Please design one cover that closes both the top and the bottom of a 208 V distribution box in a 19-inch rack. Fans under the box send about 200 m³/h up through it, so each cover needs at least 350 cm² of free area, yet no finger may get in. The box's side walls are 431.6 mm apart inside. Measured from the box's front, the opening runs from 1.2 to 278.8 mm back. Each side wall has 3.2 mm holes 16 and 264 mm back, 10 mm in from its free edge, for 2.9 mm screws driven from outside. The cover lies level with the walls' free edges and bears only its own weight. The air is dry and at most 35 °C. With two per rack, we need 120 a year.

Air has to pass and fingers must not, so the cover is a sheet full of narrow slots. It is laser cut from 1.2 mm DC01 steel, folded along two sides and zinc plated.

There are 135 slots of 4 x 74 mm, which makes 135 × 4 × 74 = 40,000 mm², or 400 cm². At 200 m³/h the air passes them at 0.056 / 0.040 = 1.4 m/s. A slot 4 mm wide stops any finger. Webs of 5 mm between the slots and 10 mm between the three rows keep the sheet in one piece.

The two flanges are 16 mm deep and lie against the inside of the box's walls. Their 2.3 mm pilot holes let the 2.9 mm screws cut their own thread, so no nuts are needed. The cover is 275 mm long, which leaves 1.3 mm at each end for folding errors in the box. Across the box, the cover is 431.0 mm wide over its flanges, 0.6 mm less than the gap between the walls: at the full 431.6 mm, one folded a few tenths too wide would jam. The screws take up the 0.3 mm at each side.

The model, in build123d:

```python
"""Distribution cover. The origin is on its outer face, midway between the side walls and 140 mm back from the box's front; the flanges point to -z."""

from build123d import *

PILOT = 2.3  # for 2.9 tapping screws
THIN_T = 1.2
COVER_FLANGE = 16
COVER_SCREW = 10
COVER_INSET = 16
COVER_PLAY = 0.3  # between each flange and its wall, for folding errors
PDU_BOX = (434, 170, 280)
COVER_VENT, COVER_VENTS, COVER_VENT_PITCH = (4, 74), (45, 3), (9, 84)  # the fans' air passes up through the box


def fold(points, t):
    """Section of a sheet that lies to the left of the line through the points; each bend has an inside radius of t."""
    line = [Vector(p) for p in points]
    ways = [(b - a).normalized() for a, b in zip(line, line[1:])]
    left = [Vector(-w.Y, w.X) for w in ways]
    other = [p + (a + b) * (t / (1 + a.dot(b))) for p, a, b in zip(line, left[:1] + left, left + left[-1:])]
    with BuildSketch() as section:
        Polygon(*line, *other[::-1], align=None)
        for p, q, a, b in zip(line[1:], other[1:], ways, ways[1:]):
            outer, inner = (p, q) if a.cross(b).Z > 0 else (q, p)
            fillet(section.vertices().sort_by_distance(inner)[0], t)
            fillet(section.vertices().sort_by_distance(outer)[0], 2 * t)
    return section.sketch


def channel(w, depth, t):
    """Section of a channel with its back on y = 0 and its flanges toward -y."""
    return fold([(w / 2, -depth), (w / 2, 0), (-w / 2, 0), (-w / 2, -depth)], t)


def pierce(points, d, plane=Plane.XY, depth=1000):
    """Round holes, so deep to both sides of the plane."""
    with BuildSketch(plane) as holes:
        with Locations(*points):
            Circle(d / 2)
    extrude(holes.sketch, depth, both=True, mode=Mode.SUBTRACT)


def cut_out(points, size, plane=Plane.XY, depth=1000, r=0):
    """Rectangular openings, so deep to both sides of the plane."""
    with BuildSketch(plane) as openings:
        with Locations(*points):
            RectangleRounded(*size, r) if r else Rectangle(*size)
    extrude(openings.sketch, depth, both=True, mode=Mode.SUBTRACT)


def box_cover(size):
    """Top or bottom of a box; its flanges lie inside the walls."""
    extrude(Plane.XZ * channel(size[0] - 2 * (THIN_T + COVER_PLAY), COVER_FLANGE, THIN_T), size[2] / 2 - 2 * THIN_T - 0.1, both=True)
    pierce([(s * (size[2] / 2 - COVER_INSET), -COVER_SCREW) for s in (-1, 1)], PILOT, Plane.YZ)


with BuildPart() as cover:
    box_cover(PDU_BOX)
    cut_out(GridLocations(*COVER_VENT_PITCH, *COVER_VENTS).local_locations, COVER_VENT)

result = cover.part
```
